Once the socket of an outdoor household coupling is wired, it needs an outer body that seals it, gives a grip and holds the cable against 80 N at -25 to 40 °C. From the body's rim, the socket insert starts at 6 mm, is up to 48.4 mm across its clip housings, and has a 49.2 mm skirt ending at 29.5; behind it a contact housing, 35.2 by 16.2 mm, ends at 51.9, weld blades at 59.4, and the cores join a 9.6 mm polyurethane jacket cut at 73 mm. Splash-proof plugs and a press-in cap seal in a mouth 42 mm across and 6 deep, the cap's ring grips a 17.3 mm sleeve at 74.5 mm, and neither the cup nor anything behind it may exceed 60 mm across.

Shooting TPU round the finished socket seals it and bonds to the jacket in one step. The bond is 61 mm long, so 80 N gives only 80 / (π × 9.6 × 61) = 0.04 MPa.

The cup is 53 mm across, which leaves 1.9 mm round the insert's skirt. Behind it a flat grip, 39.5 by 21 mm, follows the contact housing and stops the coupling turning in the hand. Each flat has a sunk field for the rating.

The sleeve keeps 17.3 mm from the cap's ring up to 90 mm, then tapers to 15.3 at the end, so that it yields more towards the tip and spreads the bend. Twelve 2 mm holes are left by the pins that centre the cable in the tool. The first row starts 6 mm behind the jacket's cut end, and that length of bond keeps water from the cores.

The part in CadQuery (millimetres):

```python
"""Coupling body."""

import math

import cadquery as cq

DRAFT = 0.6
PLAY = 0.1
CABLE_D = 9.6
INSIDE = 4  # length over which cores and cable settle inside jacket and sleeve
CORE_D, CORE_FAN = 3.7, 6  # cores, and the length over which they part
COUPLING_BOW = (-7, 7)
CORE_LAY = 1.7
CUP_D, CUP_L, NOSE_D, NOSE_L = 53, 33, 47.5, 4
MOUTH_D = 42
MOUTH_DEPTH = 6  # splash collar, for straight plugs: an angled one's cord stands on its rim
GRIP, GRIP_TAIL = (39.5, 9, 34.5, 21), (16, 4, 8, 14)  # width, height of the sides, width of the flats, height
GRIP_END, TAPER_END = 53.5, 73.5
LABEL_W, LABEL_L, LABEL_Z, LABEL_DEPTH = 24, 17, 44.5, 0.6
SLEEVE_D, SLEEVE_KNEE, SLEEVE_TIP_D, COUPLING_L = 17.3, 90, 15.3, 134.5
SLEEVE_HOLE_D, SLEEVE_HOLE_X, SLEEVE_HOLE_Z, SLEEVE_HOLE_PITCH = 2, 4.3, 100.5, 20.5
SLEEVE_HOLE_FLOOR = 3.2  # the four pins of a row bear on the jacket and centre it both ways
COUPLING_STRIP = 73  # where the jacket ends: 6 mm of bond keep water in the first holes from the cores
RECESS_DEPTH = 17.5
POLE_PITCH = 19
GUIDE_GAP, GUIDE_SLOT, CLIP_GAP = 33, 5.2, 29
INSERT_D, GUIDE_WALL, FLOOR_T = 42.8, 2.2, 2
FLOOR = MOUTH_DEPTH + RECESS_DEPTH
FLOOR_BACK = FLOOR + FLOOR_T
GROOVE_W = 4
GROOVE_REACH = 22.2
GROOVE_WALL = 1.9
SKIRT_WALL, SKIRT_L, BEAD = 1.2, 4, 0.45
CONTACT_T, CONTACT_R, LEAF_W = 0.7, 1.4, 5
LEAF = [(3.85, 22.5), (3.85, 19), (1.62, 9), (2.7, 7)]
BRIDGE_T, BRIDGE_R, BRIDGE_W = 0.8, 0.8, 3.6
CLIP = [(19.2, BRIDGE_T / 2), (19.2, -6), (CLIP_GAP / 2 + 0.05, -12.4), (19.1, -17.6)]
COVER_D, COVER_T, GATE_FLAT = 46.6, 2.2, 22.7
BRIDGE_ROOM, BRIDGE_SPAN = 2.1, 2 * CLIP[0][0] + 2
TOWER_D = 16.2
WEB_H = 9.8
POCKET_DEPTH = LEAF[0][1] + CONTACT_T / 2
FUNNEL = 1.5
LAND = 2
COVER_END = POCKET_DEPTH + FUNNEL + LAND
BLADE_W = 4
WELD_CLEAR, WELD_L, WELD_SLANTS = 3, 4.5, {"L": -20, "N": 20, "PE": 20}
BLADE_END = COVER_END + WELD_CLEAR + WELD_L
CONTACT_BLADE = LEAF_W / 2 + PLAY + CONTACT_R + CONTACT_T / 2  # from the middle of the strip
BRIDGE_BLADE = BRIDGE_W / 2 + PLAY + BRIDGE_R + BRIDGE_T / 2


def polar(r, angle):
    return r * math.cos(math.radians(angle)), r * math.sin(math.radians(angle))


POLES = [(POLE_PITCH / 2, 0), (-POLE_PITCH / 2, 0)]
BRIDGE = cq.Location((0, 0, 0), (0, 0, 1), 90)
BLADES = {"L": (cq.Location((POLE_PITCH / 2, -CONTACT_BLADE, 0)), CONTACT_T),
          "N": (cq.Location((-POLE_PITCH / 2, -CONTACT_BLADE, 0)), CONTACT_T),
          "PE": (BRIDGE * cq.Location((0, -BRIDGE_BLADE, 0)), BRIDGE_T)}
WELDS = {net: place * cq.Location((0, (thickness + CORE_D) / 2 - 0.4, FLOOR_BACK + BLADE_END - WELD_L),
                                  (0, 1, 0), WELD_SLANTS[net])
         for net, (place, thickness) in BLADES.items()}


def turned(*outline):
    """A solid of revolution about z, closed on the axis at both ends of the outline."""
    points = [(0, outline[0][1]), *[corner[:2] for corner in outline], (0, outline[-1][1])]
    section = cq.Sketch().face(cq.Wire.makePolygon([cq.Vector(r, z, 0) for r, z in points], close=True))
    for r, z, radius in (corner for corner in outline if len(corner) == 3):
        section = section.vertices(cq.NearestToPointSelector((r, z, 0))).fillet(radius).reset()
    return cq.Workplane("XZ").placeSketch(section).revolve(360, (0, 0, 0), (0, 1, 0))


def rounded(width, height, radius):
    return cq.Sketch().rect(width, height).vertices().fillet(radius).reset()


def core_lines(terminals, angles, jacket, bow):
    """The way of each core from its terminal into the jacket."""
    lines = {}
    for net, terminal in terminals.items():
        first = cq.Vector(*terminal.toTuple()[0])
        last = cq.Vector(*polar(CORE_LAY, angles[net]), jacket + INSIDE)
        lead = (last - first).Length / 4
        middle = (first + last) * 0.5
        if net == "PE":
            middle = middle + cq.Vector(*bow, 0)
        leaving = cq.Vector(*(terminal * cq.Location((0, 0, lead))).toTuple()[0])
        lines[net] = cq.Edge.makeBezier([first, leaving, middle, last - cq.Vector(0, 0, lead), last])
    return lines


COUPLING_CORES = core_lines(WELDS, {"L": 330, "N": 210, "PE": 90}, COUPLING_STRIP, COUPLING_BOW)


def cable_room(cores, jacket, end):
    """The room that cores and jacket take in a moulding."""
    room = turned((CORE_D / 2, jacket - CORE_FAN), (CABLE_D / 2, jacket), (CABLE_D / 2, end + 30))
    for line in cores.values():
        sections = []
        for share in (k / 8 for k in range(9)):
            along = line.tangentAt(share)
            plane = cq.Plane(line.positionAt(share), cq.Vector(0, 1, 0).cross(along), along)
            sections.append(cq.Workplane(plane).circle(CORE_D / 2).val())
        room = room.union(cq.Workplane(obj=cq.Solid.makeLoft(sections)))
    return room


def insert_form():
    """The outside of the socket insert."""
    bore = COVER_D / 2 + PLAY
    # the wall follows guides and grooves, and so keys the insert in the body
    level = cq.Workplane("XY", origin=(0, 0, FLOOR))
    guides = level.rect(GUIDE_GAP + 2 * GUIDE_WALL, 2 * INSERT_D).extrude(-RECESS_DEPTH, taper=DRAFT)
    slots = level.rect(INSERT_D - 1, GUIDE_SLOT + 4).extrude(-RECESS_DEPTH, taper=DRAFT)
    grooves = level.placeSketch(
        rounded(GROOVE_W + 2 * GROOVE_WALL, 2 * (GROOVE_REACH + GROOVE_WALL + PLAY), GROOVE_WALL)
    ).extrude(-RECESS_DEPTH, taper=DRAFT)
    form = (
        level.circle(INSERT_D / 2).extrude(-RECESS_DEPTH, taper=DRAFT)
        .intersect(guides)
        .union(slots)
        .union(grooves)
    )
    # floor, and the skirt whose bead snaps over the cover
    edge, end = FLOOR_BACK + COVER_T, FLOOR_BACK + SKIRT_L
    return form.union(
        turned((bore + SKIRT_WALL - PLAY, FLOOR, 0.5), (bore + SKIRT_WALL, end), (bore, end), (bore - BEAD, edge + 0.6),
               (bore - BEAD, edge + 0.3), (bore, edge - PLAY), (bore, FLOOR_BACK)))


def cover_form():
    """The outside of the rear cover."""
    # flat that keeps the gate's scar off the skirt
    beyond = cq.Workplane("YZ", origin=(GATE_FLAT, 0, 0)).rect(COVER_D, COVER_D).extrude(COVER_T)
    level = cq.Workplane("XY", origin=(0, 0, COVER_T))
    # roof over the earth bridge
    roof = level.placeSketch(
        rounded(GROOVE_W + 2 * GROOVE_WALL, BRIDGE_SPAN + 2 * GROOVE_WALL, GROOVE_WALL)
    ).extrude(BRIDGE_ROOM, taper=3)
    section = cq.Sketch().push(POLES).circle(TOWER_D / 2).reset().rect(POLE_PITCH, WEB_H).clean()
    towers = level.placeSketch(section).extrude(COVER_END - COVER_T, taper=DRAFT)
    return turned((COVER_D / 2, 0), (COVER_D / 2, COVER_T)).cut(beyond).union(roof).union(towers)


def wired_insert():
    """Insert, cover, blades and cable, as they stand in the mould."""
    rim = turned((COVER_D / 2 + BEAD, 0), (COVER_D / 2 + BEAD, COVER_T + BEAD),
                 (COVER_D / 2 - BEAD, COVER_T + BEAD), (COVER_D / 2 - BEAD, COVER_T))
    wired = insert_form().union(cover_form().union(rim).translate((0, 0, FLOOR_BACK)))
    for place, thickness in BLADES.values():
        blade = (
            cq.Workplane("XY", origin=(0, 0, FLOOR_BACK + COVER_END))
            .rect(BLADE_W, thickness)
            .extrude(BLADE_END - COVER_END)
        )
        wired = wired.union(cq.Workplane(obj=blade.val().moved(place)))
    return wired.union(cable_room(COUPLING_CORES, COUPLING_STRIP, COUPLING_L))


def mouth_room():
    return turned((MOUTH_D / 2 + 0.4, 0), (MOUTH_D / 2, 0.6), (MOUTH_D / 2 - 0.2, MOUTH_DEPTH))


def grip_section(width, side, flat, height):
    """Two flats, four bevels, and sides that have draft from the parting line."""
    quarter = [(width / 2, 0), (width / 2 - 0.1, side / 2), (flat / 2, height / 2)]
    half = [*quarter, *[(-x, y) for x, y in reversed(quarter[1:])]]
    return [*half, *[(-x, -y) for x, y in half]]


def coupling_form():
    """The outside of the coupling body."""
    sections = [cq.Wire.makePolygon([cq.Vector(x, y, z) for x, y in grip_section(*size)], close=True)
                for z, size in ((CUP_L - 1, GRIP), (GRIP_END, GRIP), (TAPER_END, GRIP_TAIL))]
    form = (
        turned((NOSE_D / 2, 0, 0.8), (CUP_D / 2, NOSE_L, 1), (CUP_D / 2, CUP_L, 1.5), (SLEEVE_D / 2, CUP_L + 0.5))
        .union(cq.Workplane(obj=cq.Solid.makeLoft(sections, True)))
        .union(turned((SLEEVE_D / 2, GRIP_END), (SLEEVE_D / 2, SLEEVE_KNEE),
                      (SLEEVE_TIP_D / 2, COUPLING_L - 0.2, 2.5), (CABLE_D / 2 - 1, COUPLING_L)))
    )
    for side in (1, -1):
        # sunk field for the rating
        field = (
            cq.Workplane(cq.Plane((0, side * GRIP[3] / 2, LABEL_Z), (1, 0, 0), (0, side, 0)))
            .placeSketch(rounded(LABEL_W, LABEL_L, 0.8))
            .extrude(-LABEL_DEPTH, taper=5)
        )
        # holes left by the pins that centre the cable
        pins = (
            cq.Workplane(cq.Plane((0, side * SLEEVE_HOLE_FLOOR, SLEEVE_HOLE_Z), (1, 0, 0), (0, side, 0)))
            .rarray(2 * SLEEVE_HOLE_X, SLEEVE_HOLE_PITCH, 2, 3)
            .circle(SLEEVE_HOLE_D / 2)
            .extrude(SLEEVE_D / 2)
        )
        form = form.cut(field).cut(pins)
    return form


result = coupling_form().cut(mouth_room()).cut(wired_insert())
```
